This is the lower case of a folding compass, and everything else mounts on it. Datum: capsule axis, underside z = 0, x towards the lid hinge; mm.

- Lid: 54 across, 9 deep, 2 mm pin at x 31, z 14, lug faces 16.64 apart. It stops when opened 180°, with 10 N at 63 from the pin.
- Sight arm: 2 mm pin at x -33.5, z 8; knuckle 11 wide. Its foot, 9 wide, lies at z 10 when raised.
- A wire loop's eyes turn on the same pin, at y ±7.7.
- Each of the three has a wave washer, 5 across, 35 N in a 0.6 gap.
- Capsule: 46 across, underside z 1.6, on a ring-shaped foot that reaches in to R18.9 round a rubber diaphragm; key 2 wide on the x axis, hinge side, to R24.2, from z 3.6. Air beneath must breathe.
- Turning ring: R25.55, underside z 12.2; 0.7 retaining wire at R25.65, z 13.2.
- Leaf spring: 16.4 x 1.6 across x -23.9, ends at z 11.26.
- Rain; 200,000 a year.

The open lid decides the hinge end. 10 N at 63 mm, caught on average 5.3 mm below the pin, puts 119 N on the stops. Two sloping heels at y ±4 take it, buttressed down the wall.

ABS, injection moulded, gives the hinges, bracket and seats in one shot. The wall is 2 mm thick up to the ring's ledge and the floor 1.6 mm, with 1° of draft. Side cores form the pin holes and the washer pockets of barrel and loop; the arm's pocket is open upwards.

The ring runs on a ledge at z 12.0, 0.2 mm below it. The retaining wire's groove is only 0.25 mm deep, so that it strips off the core.

Six ribs centre the capsule with 0.1 mm for cement, and two more hold its key. A 0.4 mm groove in the floor vents the space below. Two posts carry pockets for the leaf spring, and the wall is relieved under its span.

CAD program (FreeCAD, mm):

```python
"""Base."""

import FreeCAD as App
import Part
from FreeCAD import Vector
from math import hypot, radians, tan

DRAFT = 1
SLOPE = tan(radians(DRAFT))
PLAY, GLUE, SNUG = 0.2, 0.1, 0.05  # a side: in running fits, in seats that are cemented, and at keys and spigots
TOUCH = 0.02  # between faces that rub
CASE_R, CASE_H, WALL, FLOOR = 27, 14, 2, 1.6
BRACKET_X, BRACKET_W, BRACKET_Z, BRACKET_TOP, CHEEK, BRACKET_FLOOR = -40, 15.5, 4, 12.5, 2, 1.2
RELIEF_W, RELIEF_DEPTH = 4, 0.3
PAD_R, PAD_W = 27.7, 21
REAR_X, REAR_Z = -33.5, 8
HINGE_X, HINGE_W, KNUCKLE_R, LUG_W = 31, 26, 2.6, 4.5
HEEL_X, HEEL_Y, HEEL_Z, HEEL_T = 36, 4, 7.5, 2.2
RIBS, RIB_T, RIB_H = 6, 1.1, 3.5
VENT_L, VENT_W, VENT_DEPTH = 6, 3, 0.4
PIN_HOLE = 2.15
WASHER_GAP = 0.6
BARREL_Y, KNUCKLE_Y, CRADLE_WALL, CRADLE_W = HINGE_W / 2 - LUG_W - PLAY, 5.5, 0.9, 1.6
LID_H = 9
STEM_T = 3
STEM_W = 9
FOOT_X = 5
NOTCH_W, NOTCH_Z = STEM_W + 1, REAR_Z + FOOT_X - STEM_T
EYE_Y = BRACKET_W / 2 - (BRACKET_TOP - REAR_Z - 1) * SLOPE
LID_SEAT, ARM_SEAT, LOOP_SEAT = BARREL_Y - WASHER_GAP, KNUCKLE_Y + WASHER_GAP, EYE_Y - WASHER_GAP  # y of the floors of the washers' pockets
BEZEL_Z = 12.2
BEAD_R = 25.55
BEAD_TOP = 12.8
CLICK_DEPTH = 0.35
CLICK_W = 0.95
SEAT_R, LEDGE_Z = BEAD_R + PLAY, BEZEL_Z - PLAY
KEY_W = 2
RING_D = 0.7
RING_GROOVE = 0.25
RING_R = SEAT_R + RING_GROOVE - RING_D / 2
RING_Z = BEAD_TOP + BEAD_R - RING_R + hypot(1, 1) * (RING_D / 2 + TOUCH)
SPRING_L, SPRING_SPAN, SPRING_W, SPRING_T, SPRING_X = 16.4, 15, 1.6, 0.2, -23.9
HUMP_H = 0.9
HUMP_R = 0.6
HUMP_ENTRY = CLICK_DEPTH - (HUMP_R + SPRING_T) * (hypot(1, 2 * CLICK_DEPTH / CLICK_W) - 1)
SPRING_Z = BEZEL_Z + HUMP_ENTRY - HUMP_H - SPRING_T
CAPSULE_R = 23

AXIS = Vector(0, 0, 1)


def rod(d, x, z, y0=-CASE_R, y1=CASE_R):
    """A cylinder across the piece, for knuckles and pin holes."""
    return Part.makeCylinder(d / 2, y1 - y0, Vector(x, y1, z), Vector(0, -1, 0))


def block(length, width, height, x, z):
    """A box that stands on z, centred on x and on the piece's middle plane."""
    return Part.makeBox(length, width, height, Vector(x - length / 2, -width / 2, z))


def drafted_block(length, width, x, y, start, end):
    """A block centred on x and y, of full size at the height start, that narrows with draft to end."""
    a, b, h = length / 2, width / 2, abs(end - start)
    inset = h * SLOPE
    shape = Part.makeWedge(-a, 0, -b, inset - b, inset - a, a, h, b, b - inset, a - inset)
    shape.rotate(Vector(0, 0, 0), Vector(1, 0, 0), 90 if end > start else -90)
    shape.translate(Vector(x, y, start))
    return shape


def drafted(length, width, end):
    """A bar from the case's axis towards the rear, run down from the bracket's top to end with draft."""
    return drafted_block(length, width, -length / 2, 0, BRACKET_TOP, end)


bore_r = CASE_R - WALL
floor_r = bore_r - (LEDGE_Z - FLOOR) * SLOPE

heel_points = [(bore_r, 0), (HINGE_X - 1, HEEL_Z), (HEEL_X, HEEL_Z), (HEEL_X, HEEL_Z + 1), (HINGE_X + KNUCKLE_R, CASE_H), (bore_r, CASE_H), (bore_r, 0)]
heel_profile = Part.Face(Part.makePolygon([Vector(x, -BARREL_Y, z) for x, z in heel_points]))
heel_bar = heel_profile.extrude(Vector(0, 2 * BARREL_Y, 0))
open_lid = Part.makeCone(CASE_R - LID_H * SLOPE, CASE_R, LID_H, Vector(2 * HINGE_X, 0, CASE_H - LID_H))
heels = [
    heel_bar.common(drafted_block(4 * HINGE_X, HEEL_T, 0, y, CASE_H, 0)).cut(open_lid)
    for y in (-HEEL_Y, HEEL_Y)
]

pad_depth = BRACKET_TOP - BRACKET_Z
pad = Part.makeCone(PAD_R - pad_depth * SLOPE, PAD_R, pad_depth, Vector(0, 0, BRACKET_Z)).common(
    drafted(2 * PAD_R, PAD_W, BRACKET_Z)
)
bracket = drafted(-BRACKET_X, BRACKET_W, BRACKET_Z).fuse(pad)

channel_depth = BRACKET_TOP - BRACKET_Z - BRACKET_FLOOR
channel = drafted(-BRACKET_X - CHEEK, BRACKET_W - 2 * CHEEK, BRACKET_Z + BRACKET_FLOOR).cut(
    Part.makeCone(PAD_R + channel_depth * SLOPE, PAD_R, channel_depth, Vector(0, 0, BRACKET_Z + BRACKET_FLOOR))
)

base = Part.makeCone(CASE_R - BRACKET_TOP * SLOPE, CASE_R, BRACKET_TOP)
base = base.makeFillet(0.9, [e for e in base.Edges if e.BoundBox.ZMax < 1])
base = base.fuse(
    Part.makeCone(CASE_R, CASE_R - (CASE_H - BRACKET_TOP) * SLOPE, CASE_H - BRACKET_TOP, Vector(0, 0, BRACKET_TOP))
)

# bracket on its pad; the raised arm lies in the notch of its end wall
base = base.fuse(bracket).cut(channel).cut(block(3 * CHEEK, NOTCH_W, CASE_H, BRACKET_X, NOTCH_Z))

# a relief in the floor passes the gate's stub on the arm's knuckle
base = base.cut(block(RELIEF_W, RELIEF_W, RELIEF_DEPTH, REAR_X, BRACKET_Z + BRACKET_FLOOR - RELIEF_DEPTH))

# a square land for the arm's knuckle, and pockets for the washers of arm and loop
land = Part.makeBox(
    2 * KNUCKLE_R, CHEEK / 2, 2 * KNUCKLE_R,
    Vector(REAR_X - KNUCKLE_R, -KNUCKLE_Y - TOUCH - CHEEK / 2, BRACKET_Z + BRACKET_FLOOR),
)
arm_pocket = rod(2 * KNUCKLE_R, REAR_X, REAR_Z, 0, ARM_SEAT).fuse(
    Part.makeBox(2 * KNUCKLE_R, ARM_SEAT, CASE_H, Vector(REAR_X - KNUCKLE_R, 0, REAR_Z))
)
base = base.fuse(land).cut(arm_pocket).cut(rod(2 * KNUCKLE_R, REAR_X, REAR_Z, LOOP_SEAT, BRACKET_W / 2))

# hinge barrel on its web
base = base.fuse(rod(2 * KNUCKLE_R, HINGE_X, CASE_H, -BARREL_Y, BARREL_Y)).fuse(
    Part.makeBox(
        HINGE_X - bore_r + 2, 2 * BARREL_Y, KNUCKLE_R,
        Vector(bore_r - 2, -BARREL_Y, CASE_H - KNUCKLE_R),
    )
)

# two heels stop the lid near its top when it lies flat, and a cradle centres its washer
cradle_r = KNUCKLE_R + CRADLE_WALL
cradle_start = Vector(HINGE_X - cradle_r, BARREL_Y, CASE_H)
cradle_end = Vector(HINGE_X + cradle_r, BARREL_Y, CASE_H)
cradle_arc = Part.Arc(cradle_start, Vector(HINGE_X, BARREL_Y, CASE_H - cradle_r), cradle_end).toShape()
cradle = Part.Face(Part.Wire([cradle_arc, Part.makeLine(cradle_end, cradle_start)])).extrude(Vector(0, -CRADLE_W, 0))
base = base.multiFuse(heels).fuse(cradle).cut(rod(2 * KNUCKLE_R, HINGE_X, CASE_H, LID_SEAT, BARREL_Y))

# bore, with the bezel's ledge and the retaining wire's groove, shallow enough to strip off the core
bore_points = [(0, FLOOR), (floor_r - 0.5, FLOOR), (floor_r, FLOOR + 0.5), (bore_r, LEDGE_Z), (SEAT_R, LEDGE_Z), (SEAT_R, CASE_H), (0, CASE_H), (0, FLOOR)]
bore = Part.Face(Part.makePolygon([Vector(x, 0, z) for x, z in bore_points])).revolve(Vector(0, 0, 0), AXIS, 360)
bore.rotate(Vector(0, 0, 0), AXIS, 161.5)  # its seam falls behind a post of the click spring
base = base.cut(bore).cut(Part.makeTorus(RING_R, RING_D / 2, Vector(0, 0, RING_Z)))

# ribs that centre the capsule, and two more that take its key
key_y = (KEY_W + 2 * SNUG + RIB_T) / 2
rib_x = CAPSULE_R + GLUE + 2.5 / 2
ribs = [drafted_block(2.5, RIB_T, rib_x, y, FLOOR, FLOOR + RIB_H) for y in (-key_y, key_y)]
for i in range(RIBS):
    rib = drafted_block(2.5, RIB_T, rib_x, 0, FLOOR, FLOOR + RIB_H)
    rib.rotate(Vector(0, 0, 0), AXIS, (i + 0.5) * 360 / RIBS)
    ribs.append(rib)
base = base.multiFuse(ribs)

# a groove under the capsule's foot lets the air beneath the diaphragm breathe
base = base.cut(
    Part.makeBox(VENT_L, VENT_W, VENT_DEPTH, Vector(-CAPSULE_R - 1, -VENT_W / 2, FLOOR - VENT_DEPTH))
)

# pockets in two posts seat the click spring's ends, and the wall is relieved under its span
post_y = (SPRING_L + 0.6) / 2
base = base.multiFuse(
    [drafted_block(2.6, 2.2, SPRING_X + 0.7, y, FLOOR, LEDGE_Z) for y in (-post_y, post_y)]
)
for length, floor in ((SPRING_L + 2 * PLAY, SPRING_Z), (SPRING_SPAN, SPRING_Z - 1)):
    base = base.cut(block(SPRING_W + 2 * GLUE, length, CASE_H, SPRING_X, floor))

for x, z in ((HINGE_X, CASE_H), (REAR_X, REAR_Z)):
    base = base.cut(rod(PIN_HOLE, x, z))

result = base.removeSplitter()
Part.show(result)
```
